Behind the front rim of a kiosk, this piece holds the hinge pin of a 35 kg door. With x from the cabinet's left side and y from its front, the rim is a 1.5 mm sheet from x = 1,330 to 1,380, and the post's front face is at y = 40, from x = 1,338.5 to 1,378.5 with 4 mm corner radii. The pin, an 8 mm shoulder screw with an M6 thread, stands upright at (1,345, 9.5), and the door's hinge rests on the piece's top; leaning on the open door pulls the upper pin sideways with about 900 N, 10 mm above that top. A door has two such hinges, so 600 pieces a year.

The pin needs a stiff block between a thin rim and a strong post. I cut one from 9.5 mm S235 plate, 42.5 x 38.5 mm, to fill the whole space from rim to post, and weld it to both along its underside only: the hinge on top passes 1 mm from the rim and 1.5 mm from the post, and a bead there would lift it. It starts 2 mm inside the rim's edge, so it stays hidden, and ends where the post's corner begins to round.

The side pull acts 14.8 mm above the plate's mid-thickness and gives 900 N x 14.8 mm = 13.3 N m. Across the plate at the pin's hole that is about 27 MPa, so the plate isn't the limit. The screw is: its M6 thread is relieved only while the shoulder stays clamped to the plate. The thickness therefore gives the hole 9.5 mm of thread. The relief under the screw's shoulder takes about 2.5 mm of that, and the 7 mm left, more than one diameter, still let the screw be tightened hard.

The hole is tapped M6 right through, and the flat top carries the door's weight.

CAD program (CadQuery, mm):

```python
"""Hinge gusset. Carries the right door's pin, between rim and post"""

import cadquery as cq

SKIN = 1.52
PAD_T = 9.53
WIDTH = 1380
RIM = 50
TUBE = 40
TUBE_R = 4
HALF = TUBE / 2
RIGHT_X = WIDTH - SKIN - HALF
FRONT_Y = 60
SHELF_Y = FRONT_Y - HALF
KNUCKLE_D = 14
PIN_THREAD = 6
RIGHT_PIVOT = (WIDTH - RIM + 15, SKIN + KNUCKLE_D / 2 + 1, 0)

x_min, x_max = WIDTH - RIM + 2, RIGHT_X + HALF - TUBE_R

result = (
    cq.Workplane("XY", origin=(x_min, SKIN, -PAD_T))
    .box(x_max - x_min, SHELF_Y - SKIN, PAD_T, centered=False)
    .faces(">Z")
    .workplane(origin=RIGHT_PIVOT)
    .hole(PIN_THREAD)
)
```
